- One of two parallel bars behind a shear's blade. The back gauge's carriage slides on it, driven by a pinion.
- Distances run rearward from the cutting line, heights from the bar's axis.
- A split clamp on the blade beam holds it: bore 30 mm, from 40 to 110 mm, closed in front.
- Carriage: bore 30 mm, 100 mm long, its middle travelling from 230 to 995 mm. A lever screw clamps it from above.
- Pinion: module 1.75, 20 teeth, 20 mm wide, under the carriage's middle, axis 29 mm below.
- On one bar, a stop washer at the rear end must halt the carriage's rear face at 1045 mm.
- The operator must see how many full pinion turns are set. The carriage's rear face stands at the setting plus 275 mm.
- Load: about 170 N from the gauge (estimate).
- Grinding dust, moved by hand.
- 120 a year, two per machine.

Guide and rack are one piece, so no separate rack has to be lined up with the bar. C45 bright bar is ground to 29.96 mm, which leaves 0.04 mm in the 30 mm bores. It runs from 42 to 1045 mm, where its end face takes the stop washer on an M10 thread.

The teeth are milled into a flat on the underside, away from settling dust. The pitch line lies 11.5 mm below the axis, to suit the pinion. The 148 gaps reach from 208 to 1016 mm, at least 20 mm past the pinion's travel at each end.

The weakest section is the first tooth's root, with a modulus of about 1,890 mm³. With the carriage right out the gauge causes 170 x 790 / 1,890 = 71 N/mm² there, which C45 takes easily.

Six shallow grooves cross the top, one pinion turn or 109.96 mm apart. The carriage's rear face passes one at each of the first six full turns. The seventh, at a setting of 769.7 mm, has no groove: there the rear face stands 0.3 mm short of the bar's end.

The part in CadQuery (millimetres):

```python
"""Gauge bar. A round rack with its teeth underneath. y runs rearward from the tooth gap that lies 400 behind the cutting line, z up from the bar's axis.
The carriage's rear face passes a tick at each of the pinion's first six full turns."""

import cadquery as cq
from math import ceil, pi, radians, sqrt, tan

SIDES = (-1, 1)
PITCH = {4: 0.7, 6: 1, 8: 1.25, 10: 1.5, 12: 1.75, 16: 2, 20: 2.5}  # ISO 261 coarse threads
CORE = {4: 3.3, 6: 5, 8: 6.8, 10: 8.5, 12: 10.2, 16: 14}  # ISO 2306 tap drills
SLIDE_FIT = 0.04
ENGRAVE = 0.3
BEAM_Y = (1, 40)
BAR_D = 30
GAUGE_AT, GAUGE_RANGE = 175, (5, 770)
CARRIAGE_Y = 400
CARRIAGE_L = 100
BAR_Y = (BEAM_Y[1] + 2, CARRIAGE_Y + CARRIAGE_L / 2 + GAUGE_RANGE[1] - GAUGE_AT)
MODULE = 1.75
PINION_TEETH = 20
RACK_PITCH, RACK_LINE, RACK_GAPS, PRESSURE_ANGLE = pi * MODULE, 11.5, range(-35, 113), radians(20)
RACK_TIP, RACK_HALF_GAP = RACK_LINE + MODULE, RACK_PITCH / 4 + MODULE * tan(PRESSURE_ANGLE)
TOOTH_BREAK, TOOTH_RAMP = 0.1, tan(radians(30))
TOOTH_VEE = sqrt(1 - TOOTH_RAMP ** 2)  # the slope of the chamfers along the bar
TOOTH_RAMP_Z = TOOTH_BREAK + RACK_HALF_GAP * TOOTH_VEE - sqrt((BAR_D / 2) ** 2 - RACK_TIP ** 2) * TOOTH_RAMP - RACK_TIP  # where the ramps meet
DIAL_TURN = RACK_PITCH * PINION_TEETH  # one turn of the pinion, 109.96; a dial on its shaft with 110 ticks of a millimetre is true within 0.3 over the gauge's range
BAR_TICK_Y = [CARRIAGE_L / 2 + k * DIAL_TURN - GAUGE_AT for k in range(1, round(GAUGE_RANGE[1] / DIAL_TURN))]
BAR_TICK = [(y, BAR_D / 2 + z) for y, z in ((0, -ENGRAVE), (3, 5 * ENGRAVE), (-3, 5 * ENGRAVE))]


def tap(body, y, thread, depth):
    """A blind thread into the end at y; its core hole is three pitches deeper."""
    end = cq.Workplane("XZ", origin=(0, y, 0))
    body = body.cut(end.circle(thread / 2).extrude(depth))
    return body.cut(end.circle(CORE[thread] / 2).extrude(depth + ceil(3 * PITCH[thread])))


def along_x(points):
    """Extrudes a section drawn in (y, z) across the bar."""
    return cq.Workplane("YZ", origin=(-BAR_D / 2, 0, 0)).polyline(points).close().extrude(BAR_D).val()


def row(tool, spots):
    """Copies of a tool at places along the bar."""
    return cq.Compound.makeCompound([tool.translate(cq.Vector(0, y, 0)) for y in spots])


start, end = [y - CARRIAGE_Y for y in BAR_Y]
gap_y = [k * RACK_PITCH for k in RACK_GAPS]

bar = (
    cq.Workplane("XZ", origin=(0, end, 0))
    .circle((BAR_D - SLIDE_FIT) / 2)
    .extrude(end - start)
    .edges("%CIRCLE")
    .chamfer(1)
)

flank = [(RACK_PITCH / 4 - up * tan(PRESSURE_ANGLE), up - RACK_LINE) for up in (1.25 * MODULE, RACK_LINE - BAR_D / 2)]
gap = along_x(flank + [(-y, z) for y, z in flank[::-1]])
bar = bar.cut(row(gap, gap_y))

below = cq.Workplane("XY").box(BAR_D, end - start, BAR_D - RACK_TIP, centered=(True, False, False))
bar = bar.cut(below.translate((0, start, -BAR_D)))

vee = cq.Wire.makePolygon(
    [cq.Vector(0, y, TOOTH_RAMP_Z - abs(y) * TOOTH_VEE) for y in (0, -0.45 * RACK_PITCH, 0.45 * RACK_PITCH)],
    close=True,
)
for side in SIDES:
    ramp = cq.Solid.extrudeLinear(vee, [], cq.Vector(side, 0, TOOTH_RAMP) * BAR_D)
    bar = bar.cut(row(ramp, gap_y))

bar = bar.cut(row(along_x(BAR_TICK), BAR_TICK_Y))
bar = tap(bar, end, 10, 18)

result = bar
```
